- Six of these hold a robot's equipment box 46 mm above its chassis.
- Below: the chassis's flat top, with a captive M4 nut on the post's axis. An M4 x 16 stud stands 8.5 mm above that top.
- Above: the box's 1.5 mm floor, with a slot 5 x 6.2 mm on the same axis. An M4 x 8 screw comes down through it.
- Room: the chassis's edge starts to bend 9 mm from the axis.
- Load: up to 200 N of compression if one post takes a whole blow on the box, and about 6 N sideways in hard braking.
- It is gripped with a spanner in a narrow gap.
- Indoor use; 1,200 a year.

A spanner has to hold it, so hexagon bar saves milling flats. I saw it from 7 mm 6061 bar, face it to 46 mm and tap both ends M4. At 7 mm across flats the corners reach 4 mm from the axis, well inside the flat part of the chassis.

The weakest section is at the thread: 42 mm² of hexagon less 13 mm² of hole leaves 30 mm², so 200 N gives under 7 MPa. The sideways load is minor too.

Each thread is 10 mm deep. The stud uses 8.5 mm and the screw 6.5 mm, so neither bottoms before it clamps. Both ends are alike, and the post can't go in upside down. Small chamfers take the burr off the corners and keep the end faces flat on the sheet.

The part in CadQuery (millimetres):

```python
"""Post."""

from math import radians, sqrt, tan
import cadquery as cq

PITCH = {1.6: 0.35, 2: 0.4, 2.5: 0.45, 3: 0.5, 4: 0.7}
TAP_DRILL = {1.6: 1.25, 2: 1.6, 2.5: 2.05, 3: 2.5, 4: 3.3}
POINT = tan(radians(31))  # a 118 degree drill's point, per mm of radius
HEX = 7
POST_L = 46
POST_TAP = 10


def profile(*points):
    """A closed outline of (radius, z) points, ready to revolve about z."""
    return cq.Workplane("XZ").polyline(points).close()


def tapped_end(z, way, depth):
    """Section of a blind M4 hole that enters at z, with its lead-in and drill point."""
    r, core, drilled = 2, TAP_DRILL[4] / 2, depth + 3 * PITCH[4]
    return profile(*[(a, z + way * b) for a, b in [(0, 0), (r + 0.2, 0), (r, 0.2), (r, depth), (core, depth), (core, drilled), (0, drilled + core * POINT)]])


def hex_blank(length):
    """Section that breaks the corners at both ends of a length of hexagon bar."""
    flat, corner = HEX / 2 - 0.1, HEX / sqrt(3) + 0.1
    return profile((0, 0), (flat, 0), (corner, corner - flat), (corner, length - corner + flat), (flat, length), (0, length))


length = POST_L

result = (
    cq.Workplane("XY")
    .polygon(6, 2 * HEX / sqrt(3))
    .extrude(length)
    .intersect(hex_blank(length).revolve(360, (0, 0, 0), (0, 1, 0)))
    .cut(tapped_end(0, 1, POST_TAP).revolve(360, (0, 0, 0), (0, 1, 0)))
    .cut(tapped_end(length, -1, POST_TAP).revolve(360, (0, 0, 0), (0, 1, 0)))
)
```
